This piece ends a drone's folding arm and hinges it to a fork. Datum: where arm and boom axes meet, x along the arm, y toward the hinge, z up.

- Arm: eight-sided tube, 25 x 38 mm, corners cut by 7, edges rounded by 4, ending at x = 16; a 7 mm loom runs on through the joint, in a glued plastic guide 17.8 mm outside.
- Hinge: upright axis at (13, 21.5). The fork's knuckle, radius 6, is 32 high with washers. Pin head and bush need 9 mm bores above and below it.
- Open, the arm stops against the fork's face at x = 7. At the knuckle's root, a 4.2 mm fillet fills the corner between that face and the knuckle's side at y = 15.5.
- The boom comes in from -x and +y, at 45° to the arm's line; a twin socket fills the far side of its vertical mid-plane.
- Latch: a hook over that plane drops behind an edge 20 mm out along the boom, with room from z = 23 to 28. It must ride up by itself as the arm opens.

The rotor lifts 60 N at x = 392. Wet; left and right arms; 480 a year.

The rotor bends the hinge with 60 x 379 = 23 N m. Cheeks above and below the knuckle carry it, about 39 mm apart, so each takes some 580 N. Small, accurate bores under that load suggest milled 6061-T6.

The block is 30 mm wide and 46 mm high. A 32.3 mm gap leaves cheeks of 6.85 mm. Their eyes have a 6 mm radius round 9 mm bores, only 1.5 mm of wall. Half of 580 N over 1.5 x 6.85 mm is 28 MPa on average, but this is the piece's thinnest spot.

The tube is bonded 26 mm deep with 0.2 mm a side, and two M3 cross bolts back it up. An 18 mm bore passes the loom. A 45° face stays 0.1 mm short of the boom's mid-plane, clear of the twin.

A lug 4 mm high ends at the hook's edge, and its 3.5 mm ramp lifts the hook. Turned over, the same piece serves the other arm, with its latch below.

The part in build123d (millimetres):

```python
"""Arm socket. Its lug lies under the upper latch; turned over, it serves the right arm and the lower latch."""

import math
from build123d import *

def sin(degrees):
    return math.sin(math.radians(degrees))


def cos(degrees):
    return math.cos(math.radians(degrees))


def four(x, y):
    return [(x, y), (-x, y), (-x, -y), (x, -y)]


SIDES = (1, -1)
M3_CLEAR = 3.4
LEAD_IN, BORE_LEAD_IN = 0.5, 0.3  # at the mouths of sockets and of reamed holes
SPREAD = 45  # of each arm from its boom
TUBE_W, TUBE_H, TUBE_CORNER, TUBE_R = 25, 38, 7, 4
TUBE_BOND = 0.2
FORK_W, FORK_H = 30, 46
COLLAR_CORNER = 8
CROSS_BOLTS = 16  # one above the other; they pin the bonded tube, and are only run up snug
CABLE_BORE = 18
KNUCKLE_H = 28
KNUCKLE_R = 6
ROOT_R = 4.2
BUSH_T = 1
THRUST_T = 1  # DIN 988 6 x 12, which covers a bush's whole flange
SOCKET_BACK, SOCKET_FLOOR, SOCKET_COLLAR, SOCKET_BOLT, SOCKET_FACE = 7, 16, 24, 34, 42
PIVOT = (SOCKET_BACK + KNUCKLE_R, 21.5)  # along and beside the arm
SOCKET_GAP = 0.1  # from the boom's middle plane
CHEEK_GAP = KNUCKLE_H + 2 * (BUSH_T + THRUST_T) + 0.3
RELIEF_DEPTH, RELIEF_R = 4.2, 3.2  # for the knuckle's root
LUG_FROM, LUG_TO, LUG_W, LUG_H, LUG_RAMP = 11, 20, 7, 4, 3.5  # along the boom, under the latch
PIN_HEAD = 9


def outline(corners, plane=Plane.XY):
    """A closed outline; a third number rounds that corner."""
    with BuildSketch(plane) as sketch:
        Polygon(*[corner[:2] for corner in corners], align=None)
        for x, y, *radius in corners:
            if radius:
                fillet(sketch.vertices().sort_by_distance((x, y, 0))[0], radius[0])
    return sketch.sketch


def octagon(width, height, across, along, radius=None):
    x, y = width / 2, height / 2
    half = [(x, along - y), (x, y - along), (x - across, y), (across - x, y)]
    return [(s * a, s * b, *([radius] if radius else [])) for s in SIDES for a, b in half]


def tube_corners(grow=0):
    corner = TUBE_CORNER + grow * (2 - math.sqrt(2))
    return octagon(TUBE_W + 2 * grow, TUBE_H + 2 * grow, corner, corner, TUBE_R + grow)


def collar_waste(plane):
    """The four corners that leave an eight-sided collar."""
    with BuildSketch(plane) as sketch:
        with Locations(*four(FORK_W / 2, FORK_H / 2)):
            RegularPolygon(COLLAR_CORNER, 4)
    return sketch.sketch


def across(x, z):
    """For a round feature along y."""
    return Location((x, 0, z), (90, 0, 0))


def rims(part, d):
    return part.edges().filter_by(GeomType.CIRCLE).filter_by(lambda edge: abs(2 * edge.radius - d) < 0.01)


def socket_outline():
    mate, side = SOCKET_GAP / cos(SPREAD), FORK_W / 2
    with BuildSketch() as sketch:
        add(outline([(SOCKET_BACK, mate - SOCKET_BACK), (mate + side, -side), (SOCKET_FACE, -side), (SOCKET_FACE, side),
                     (PIVOT[0] + KNUCKLE_R, side, ROOT_R), (PIVOT[0] + KNUCKLE_R, PIVOT[1]), (SOCKET_BACK, PIVOT[1])]))
        with Locations(PIVOT):
            Circle(KNUCKLE_R)
    return sketch.sketch


face, side = Plane.YZ.offset(SOCKET_FACE), Plane.XZ.offset(-FORK_W / 2)
along_boom = Plane(origin=(0, 0, 0), x_dir=(sin(SPREAD), cos(SPREAD), 0), z_dir=(cos(SPREAD), -sin(SPREAD), 0))
with BuildPart() as socket:
    extrude(socket_outline(), FORK_H / 2, both=True)
    lug = [(0, 0), (LUG_W, 0), (LUG_W, LUG_H), (LUG_RAMP, LUG_H), (0, LUG_H - LUG_RAMP)]  # ramped on the side that comes first
    extrude(outline([(SOCKET_GAP + v, FORK_H / 2 + h) for v, h in lug], along_boom.offset(LUG_FROM)), LUG_TO - LUG_FROM, dir=along_boom.z_dir)
    extrude(collar_waste(face), SOCKET_COLLAR - SOCKET_FACE, mode=Mode.SUBTRACT)
    extrude(outline(tube_corners(TUBE_BOND), face), SOCKET_FLOOR - SOCKET_FACE, mode=Mode.SUBTRACT)
    chamfer(socket.faces().sort_by(Axis.X)[-1].inner_wires()[0].edges(), LEAD_IN)
    Cylinder(CABLE_BORE / 2, 2 * SOCKET_FACE, rotation=(0, 90, 0), mode=Mode.SUBTRACT)
    with BuildSketch(side):  # between the cheeks
        Rectangle(2 * SOCKET_FACE, CHEEK_GAP)
    extrude(amount=-FORK_W, mode=Mode.SUBTRACT)
    with BuildSketch(side):
        RectangleRounded(2 * PIVOT[0], CHEEK_GAP, RELIEF_R)
    extrude(amount=RELIEF_DEPTH, mode=Mode.SUBTRACT)
    with Locations(PIVOT):
        Cylinder(PIN_HEAD / 2, FORK_H, mode=Mode.SUBTRACT)
    mouths = rims(socket, PIN_HEAD).sort_by(Axis.Z)
    chamfer([mouths[0], mouths[-1]], BORE_LEAD_IN)
    with Locations(*[across(SOCKET_BOLT, s * CROSS_BOLTS / 2) for s in SIDES]):
        Cylinder(M3_CLEAR / 2, FORK_W, mode=Mode.SUBTRACT)

result = socket.part
```
